This ring is the backbone of a ducted fan on a flying stretcher. Datum: the ring's centre, Z along the fan's axis.

A rolled aluminium strip, 1.5 mm thick, 58.5 wide and 197 mm in inside radius, is welded in as the ring's fan-side wall. The duct's shells seat at z = +30 and -30. M5 screws for them and the motor's carrier stand at radius 209.5, every 60 degrees from 30. The shells' inside reaches radius 247 at mid-height and curves in to 220 at those seats.

A second ring, centred at x = -410, is welded on at x = -205. A tube of 49.8 mm, parallel to Y at x = 147, enters from the -Y side and is welded in; it holds both rings. Each fan lifts with up to 355 N, and together they twist that tube with 250 N m. Every gram flies. We build 100 a year.

Twist governs, so the finished ring should be a closed box. The strip supplies one wall; this piece supplies the other three, as a channel open toward the fan.

I spin it from 1.5 mm 6061 sheet in the soft O temper, which needs no press tool at 100 a year, and have it solution treated and aged to T6 before it is welded. The section is 60 mm high, seat to seat, and runs out to radius 222 mm. With the strip it encloses about 1,375 mm2. Even if one side of the ring took all 250 N m, the walls would see 250,000 / (2 x 1,375 x 1.5) = 61 MPa of shear, with some bending on top. Left soft, the ring would yield in shear at about 32 MPa; in T6 it bears about 160. Beside the welds that falls back to about 60, so there the ring relies on both its sides sharing the twist. Inside corners are 3 mm, twice the wall, so that the sheet spins without cracking.

The flanges end at radius 198.6 mm, 0.1 mm clear of the strip. Each has six 7 mm holes for M5 rivet nuts, since 1.5 mm is too thin to tap.

The ring is cut flat at x = -205 for its neighbour and bored 50 mm for the tube. A 4 mm hole in the outer wall, at y = 0 and z = -23, vents the closed box. In the lower flange the lower shell would seat over it and shut it; here the shell stands about 16 mm clear.

The model, in OpenSCAD:

```openscad
// Right outer hoop.

$fn = 96;

eps = 0.01;
NUT_HOLE = 7;
NECK_D = 50;
RING_PITCH = 410;
NECK_X = 147;
NECK_REACH = 251;
VANES = 6;
HOOP = [25, 60, 1.5];  // width, height, wall
HOOP_R = 209.5;
HOOP_SCREWS = [for (k = [0 : VANES - 1]) 360 / VANES * (k + 0.5)];
MOUTH_Y = NECK_REACH + 0.5;
// each hoop is a spun channel, closed to a box by a rolled band
HOOP_CORNER_R = 4.5;
BAND_R = HOOP_R - HOOP[0] / 2;
BAND_PLAY = 0.2;
DUCT_DRAIN_D = 4;
HOOP_VENT_Z = -23;  // on the flat of the outer wall, just above the bend; the shell shuts any hole in the flange
NECK_L = 162;

wall = HOOP[2];
lip = BAND_R + wall + BAND_PLAY / 2;
back = HOOP_R + HOOP[0] / 2;
half = HOOP[1] / 2;

// The rectangle between the centres of the bends.
module bend_centres() {
    translate([lip, -half + HOOP_CORNER_R])
        square([back - HOOP_CORNER_R - lip, 2 * (half - HOOP_CORNER_R)]);
}

// The edge view of the bent strip, open towards the axis.
module strip() {
    intersection() {
        difference() {
            offset(r = HOOP_CORNER_R, $fn = 32) bend_centres();
            offset(r = HOOP_CORNER_R - wall, $fn = 32) bend_centres();
        }
        translate([lip, -half - 1])
            square([HOOP[0], HOOP[1] + 2]);
    }
}

module neck_seat() {
    translate([NECK_X, -HOOP_R, 0])
        rotate([-90, 0, 0])
            cylinder(d = NECK_D, h = HOOP_R - MOUTH_Y + NECK_L);
}

// A vent low in the outer wall.
module vent() {
    translate([HOOP_R, 0, HOOP_VENT_Z])
        rotate([0, 90, 0])
            cylinder(d = DUCT_DRAIN_D, h = HOOP[0]);
}

module hoop_nut_holes() {
    for (angle = HOOP_SCREWS, side = [0, 1])
        rotate(angle)
            mirror([0, 0, side])
                translate([HOOP_R, 0, half - 6])
                    cylinder(d = NUT_HOLE, h = 6 + eps);
}

difference() {
    rotate_extrude($fn = 240) strip();
    translate([-RING_PITCH / 2 - 50, -back, -half - 1])
        cube([50, 2 * back, HOOP[1] + 2]);
    neck_seat();
    vent();
    hoop_nut_holes();
}
```
